At the outgoing end of each fuse in a 400 A, 600 V plug switch, a conductor has to join the lower fuse clip to the cable lug above it. The clip is 44 mm long, and its centre is the datum: it bolts to the front with two M6 bolts 22 mm apart vertically, and the insulating base behind takes two M6 screws 25 mm apart across, its slab ending 41 mm above the datum. The lug has a flat tang for an M10 bolt, whose nut goes behind, and a shoulder 13 mm beyond that bolt; it must not turn while the bolt is tightened. A 50 kA fault peak pushes the clip sideways with about 525 N, current density may reach 3.5 A/mm² in 40 °C air, and the yearly need is 3,000.

Clip and lug both sit on the front, so a flat bar is enough: 38 x 87 mm, cut from 6.35 mm half-hard copper and tin plated, with no bend.

The lug bolt is 52 mm above the clip's centre. An M10 nut measures about 18.5 mm over its corners, so it clears the edge of the base's slab by nearly 2 mm. The bar's square end is 13 mm beyond the bolt, right against the lug's shoulder, and that stops the lug from turning without a second bolt.

Across the two tapped M6 holes there remains 26 x 6.35 = 165 mm², or 2.4 A/mm². At the 11 mm lug hole it is 27 x 6.35 = 171 mm².

The clip's bolts go through clearance holes and clamp metal to metal. Separate screws from behind hold the bar on its base, so the current joints don't depend on plastic. Their 25 mm spacing across the bar resists the tilt of a fault.

The model, in CadQuery:

```python
"""Load bar. The lug's barrel sits on its square end, and so can't turn."""

import cadquery as cq

CLEAR = 6.6
BAR_W = 38
BAR_T = 6.35
CLIP_W = 44
CLIP_BOLTS = (-11, 11)
BAR_BOLTS = (-12.5, 12.5)
FUSE_Z = 228
FUSE_SPAN = 244
LOAD_Z = FUSE_Z - FUSE_SPAN / 2
LUG_Z = LOAD_Z + 52
LUG = dict(width=36, tang=8, reach=13, bore=24, hole=10.5, screw=16)  # 600 kcmil, lug M10

bolt = LUG_Z - LOAD_Z
low, high = -CLIP_W / 2, bolt + LUG["reach"]

result = (
    cq.Workplane("XY")
    .moveTo(0, (low + high) / 2)
    .rect(BAR_W, high - low)
    .pushPoints([(0, v) for v in CLIP_BOLTS])
    .circle(CLEAR / 2)
    .pushPoints([(u, 0) for u in BAR_BOLTS])
    .circle(6 / 2)
    .pushPoints([(0, bolt)])
    .circle(11 / 2)
    .extrude(BAR_T)
)
```
